This is the body of an upright condenser under full vacuum, for hot solvent vapour. Datum O is where its vertical axis meets the axis of the vapour inlet, which falls at 31° toward the flask.

- Inlet: a flat sealing flange, 56 mm across, 90 mm from O. A clamping ring of 48 mm bore bears on its back, 5 mm behind the face.
- Receiver: S35/20 ball, centre 101 mm below O, carrying 13 N.
- Cooling coils, 62 mm over all, from 21 to 270 mm above O. Their ends come out at the rear at 26 and 265 mm, for GL14 hose caps.
- A domed top is fused on at 278 mm.
- Feed valve opposite the inlet: a key of 18.8 mm, taper 1:10, 38 mm long, mouth 108 mm from O. Its GL14 feed port is 87 mm from O and points down, square to that axis.

Condensate mustn't fill the inlet. 3,000 a year.

Vacuum asks for round shapes, and the user wants to see the drops, so the body is borosilicate tube worked on the glass lathe. At 72 mm outside and a 2.2 mm wall, the coils have 2.8 mm of room all round, and the air outside stresses the wall by only 0.1 x 36 / 2.2 = 1.6 MPa.

The inlet neck is heavier, 48 mm outside and 41 mm inside, because the condenser hangs from its flange. It slopes the wrong way for condensate. A 13 mm drain tube therefore leaves the neck's floor and falls at 40° into the outlet stem above the ball. A little liquid still stays between drain and flange.

The valve's barrel, the feed port and the two hose ports are fused on as side tubes; the threads are 12 mm long. Ball, barrel and flange are ground after annealing, since these faces must seal.

The model, in build123d:

```python
"""Condenser jacket. Its vertical axis is z, and O lies at z = 354.4."""

from math import cos, radians, sin
from build123d import *

CUT = Mode.SUBTRACT
TILT = 31
AXIS_Y = -85
PIVOT_Z = 272
ALONG, ACROSS = Vector(cos(radians(TILT)), 0, -sin(radians(TILT))), Vector(sin(radians(TILT)), 0, cos(radians(TILT)))
HEAD = Plane((0, AXIS_Y, PIVOT_Z), (0, 1, 0), ALONG)
SEAL_Z = -70
FLANGE_D = 56
FLANGE_T = 5
BALL_JOINT_R = 17.46
BALL_JOINT_Z = 253
GL_D = 14
GL_L = 12
GL_BORE = 8
CONDENSER_ALONG = -160
JACKET_R = 36
JACKET_WALL = 2.2
DOME_Z = 632
DRAIN_D, DRAIN_WALL, DRAIN_Z, DRAIN_SLOPE, DRAIN_ENDS = 13, 1.5, 272, 40, (6, 56)  # leads condensate from the neck's floor to the outlet stem
CROSSING = HEAD.from_local_coords((0, 0, CONDENSER_ALONG))
COIL_PITCH = 12.6
COIL_TURNS = 19
COIL_Z = 380
PORTS_Z, PORT_SEAT, PORT_END = (COIL_Z, COIL_Z + COIL_TURNS * COIL_PITCH), 33, 79
COCK_MOUTH = -268
COCK_L = 38
COCK_R = 9.4
FEED_Z = -247
FEED_END = 27


def polar(r, angle, z=0):
    return r * cos(radians(angle)), z + r * sin(radians(angle))


def stub(at, along, start, end, inside=False):
    """A side tube that ends in a GL14 thread."""
    outer = [(6, start), (6, end - GL_L - 1), (GL_D / 2, end - GL_L), (GL_D / 2, end)]
    return dict(at=at, along=along, outer=outer, inner=[(GL_BORE / 2, start - 1), (GL_BORE / 2, end + 1)], inside=inside)


JACKET_IN, NECK_END, COCK_OUT = JACKET_R - JACKET_WALL, SEAL_Z - CONDENSER_ALONG, CONDENSER_ALONG - COCK_MOUTH
JACKET = dict(
    outer=[polar(BALL_JOINT_R, -47, BALL_JOINT_Z), (*polar(BALL_JOINT_R, 53, BALL_JOINT_Z), BALL_JOINT_R, BALL_JOINT_Z), (10.5, 290, 8),
           (JACKET_R, 318, 25), (JACKET_R, DOME_Z)],
    inner=[(8.3, BALL_JOINT_Z - 14), polar(14, -53.6, BALL_JOINT_Z), (*polar(14, 53.6, BALL_JOINT_Z), 14, BALL_JOINT_Z), (8.3, 290.8, 10),
           (JACKET_IN, 318.8, 23), (JACKET_IN, DOME_Z + 1)],
    arms=[dict(at=(0, 0, CROSSING.Z), along=tuple(ALONG),
               outer=[(24, 0), (24, NECK_END - FLANGE_T), (FLANGE_D / 2, NECK_END - FLANGE_T), (FLANGE_D / 2, NECK_END)],
               inner=[(20.5, -1), (20.5, NECK_END + 1)]),
          dict(at=(0, 0, CROSSING.Z), along=tuple(-ALONG),
               outer=[(14, 20), (14, COCK_OUT - COCK_L - 2, 3), (11, COCK_OUT - COCK_L + 1, 2), (12.5, COCK_OUT - 4), (14, COCK_OUT - 3), (14, COCK_OUT)],
               inner=[(12, 19), (12, COCK_OUT - COCK_L - 4), (COCK_R - COCK_L / 20, COCK_OUT - COCK_L), (COCK_R + 0.05, COCK_OUT + 1)]),
          dict(at=(0, 0, DRAIN_Z), along=(cos(radians(DRAIN_SLOPE)), 0, sin(radians(DRAIN_SLOPE))),
               outer=[(DRAIN_D / 2, z) for z in DRAIN_ENDS],
               inner=[(DRAIN_D / 2 - DRAIN_WALL, z) for z in (DRAIN_ENDS[0] - 1, DRAIN_ENDS[1] + 1)]),
          stub(tuple(Vector(0, 0, CROSSING.Z) + ALONG * (FEED_Z - CONDENSER_ALONG)), tuple(-ACROSS), 7, FEED_END),
          *(stub((0, 0, z), (0, 1, 0), PORT_SEAT, PORT_END, True) for z in PORTS_Z)])


def outline(points, grow=0):
    """A face through points (x, y); (x, y, r) rounds a corner, (x, y, xm, ym) arrives by an arc."""
    face = Face(Wire([Edge.make_three_point_arc(a[:2], b[2:], b[:2]) if len(b) == 4 else Edge.make_line(a[:2], b[:2])
                      for a, b in zip(points, [*points[1:], points[0]])]))
    for x, y, r in (p for p in points if len(p) == 3):
        face = face.fillet_2d(r, [face.vertices().sort_by_distance((x, y, 0))[0]])
    face = Face(face.outer_wire().offset_2d(grow)) if grow else face
    return face if face.normal_at().Z > 0 else -face


def turned(points, to_axis=False):
    """The solid of a profile (r, z) about z; to_axis closes an open profile."""
    if to_axis:
        points = [*([(0, points[0][1])] if points[0][0] else []), *points, *([(0, points[-1][1])] if points[-1][0] else [])]
    return Solid.revolve(Plane.XZ * outline(points), 360, Axis.Z)


def arm_place(arm):
    return Plane(arm["at"], z_dir=arm["along"]).location


def glassware(outer, inner, arms=()):
    with BuildPart() as glass:
        add(turned(outer, True))
        add([arm_place(arm) * turned(arm["outer"], True) for arm in arms])
        add(turned(inner, True), mode=CUT)
        add([arm_place(arm) * turned(arm["outer"], True) for arm in arms if arm.get("inside")])
        for arm in (arm for arm in arms if "inner" in arm):
            add(arm_place(arm) * turned(arm["inner"], True), mode=CUT)
    return glass.part


result = glassware(**JACKET)
```
